- Hub of a swinging part in a truck's fork. One kind carries a bogie, the other the arms of a lift; both should use the same tube.
- It turns on a fixed pin of 70, held in two fork walls 450 apart.
- At each end a bronze bush: 80 outside, 60 long, with a flange 96 × 4 that runs against the wall.
- Grease leaves the pin 65 inside one end of the tube and must reach both bushes.
- Bogie: a 50 mm plate is welded round the middle. It brings up to 196 kN, and in tight turns a reversing couple of about 23 kN m about an upright axis.
- Lift: four 25 mm plates are welded on, up to 152 from the middle.
- Slow swinging: the bogie 5° each way, the lift's arms through about 33°. 48 a year.

The bogie's load sits in the middle, between bushes about 380 apart: 196 × 0.38 / 4 = 18.6 kN m. So the wall must be thick there and may be thinner at the ends. I turn the tube from S355 hollow bar, 110 outside with a bore of 72, which gives 107 cm³ and 174 MPa. The turning couple, half to each side, brings about 108 MPa that reverses, at right angles to the first. This limits life more than the static load does.

Each end is bored to 80 for 70 mm. The bush fills 60, and the last 10 form a chamber where the pin's grease comes out. The 1 mm gap round the pin takes it to the other bush.

The length is 440; with two flanges, 1 mm of play stays at each wall. The last 18 mm are turned to the flanges' 96. The seats are reamed in line after welding.

The part in CadQuery (millimetres):

```python
"""Pivot tube."""

import math
import cadquery as cq

WEB = 20
LEAD_IN = 1
FORK_W = 490
FORK_CLEAR = FORK_W - 2 * WEB
PIVOT_D = 70
PIVOT_TUBE_D, PIVOT_TUBE_END, PIVOT_TUBE_NECK, PIVOT_TUBE_L = 110, 96, 18, FORK_CLEAR - 10
PIVOT_TUBE_BORE, PIVOT_TUBE_SEAT = PIVOT_D + 2, 70  # the wall stays thick between the bushes' seats
PIVOT_BUSH_D = 80


def rims(body, d, *heights):
    """The round edges of that diameter at those heights."""
    return [edge for edge in body.edges("%CIRCLE").vals()
            if abs(2 * edge.radius() - d) < 0.01 and any(abs(edge.Center().z - z) < 0.01 for z in heights)]


def drilled(d, depth):
    """A blind hole down from z = 0, which ends in the drill's point."""
    return (
        cq.Workplane("XZ")
        .polyline([(0, 0), (0, -depth - d / 2 / math.tan(math.radians(59))), (d / 2, -depth), (d / 2, 0)])
        .close()
        .revolve(360, (0, 0, 0), (0, 1, 0))
    )


half = PIVOT_TUBE_L / 2
seat = drilled(PIVOT_BUSH_D, PIVOT_TUBE_SEAT).translate((0, 0, half))
tube = (
    cq.Workplane("XY")
    .circle(PIVOT_TUBE_D / 2)
    .extrude(half - PIVOT_TUBE_NECK, both=True)
    .union(cq.Workplane("XY").circle(PIVOT_TUBE_END / 2).extrude(half, both=True))
    .faces(">Z")
    .workplane()
    .hole(PIVOT_TUBE_BORE)
    .cut(seat)
    .cut(seat.mirror("XY"))
)
tube = tube.newObject(
    rims(tube, PIVOT_BUSH_D, -half, half) + rims(tube, PIVOT_TUBE_D, PIVOT_TUBE_NECK - half, half - PIVOT_TUBE_NECK)
).chamfer(LEAD_IN)

result = tube
```
